Headphone volume on our disc player is set with a small knob, and that knob is your part. 20,000 a year.

It pushes onto a potentiometer shaft of 6 mm diameter with 18 fine splines and a slit end. Measured from the front panel's face, the shaft's tip stands 7 mm out. The potentiometer's threaded bush ends 6 mm behind the face, and nothing may touch it. The panel is 4 mm thick, with a hole of 11.2 mm on the shaft's axis.

Fingertips turn the knob through 300 degrees. The user should see from its face how far it is turned. It may stand out 12 mm at most, and no gap into the cabinet should show. It goes on by hand, last, with no screw.

Light finger loads and a push fit suit a one-piece ABS moulding.

The body is 10.5 mm across, leaving 0.35 mm round it in the panel's hole. It starts 3 mm behind the panel's face, so no wider gap opens into the cabinet, and stays 3 mm clear of the potentiometer's bush. It stands out 10 mm, enough for two fingertips.

The bore is 5.91 mm, 0.09 mm under the shaft, so the splines bite into the plastic. It grips from 1.5 to 7 mm in front of the panel. The shaft's tip meets its end, which sets how far the knob goes on. Behind the grip the hole opens to about 6.6 mm, which guides the shaft in and keeps the push short.

A groove 1 mm wide and 0.6 mm deep in the face shows the setting. It runs from the centre to one edge only, about 5 mm long. Right across the face, its two ends would look alike, and it could be misread by half a turn: any setting in the first 120 degrees would look the same as one 180 degrees louder. The knob goes on with the shaft turned fully down and the groove pointing 150 degrees to the left of the top. The gate goes on the rear face, out of sight.

The model, in CadQuery:

```python
"""Volume knob."""

import cadquery as cq

DRAFT = 0.6
KNOB_D = 10.5
KNOB_OUT = 10

r = KNOB_D / 2
knob = (
    cq.Workplane("XZ")
    .polyline([(0, -3), (r, -3), (r - 0.15, KNOB_OUT - 0.5), (r - 0.65, KNOB_OUT), (0, KNOB_OUT)])
    .close()
    .revolve(360, (0, 0, 0), (0, 1, 0))
)

# from the centre to one edge only, so that it can't be misread by half a turn
pointer = cq.Workplane("XY", origin=(0, 3, KNOB_OUT)).rect(1, 6).extrude(-0.6)
knob = knob.cut(pointer)

# the 18 splines of a 6 mm split shaft bite into it
bore = cq.Workplane("XY", origin=(0, 0, 1.5)).circle(5.91 / 2).extrude(7 - 1.5)
knob = knob.cut(bore)

entry = cq.Workplane("XY", origin=(0, 0, -3)).circle(6.6 / 2).extrude(1.5 + 3, taper=DRAFT)
knob = knob.cut(entry)

result = knob
```
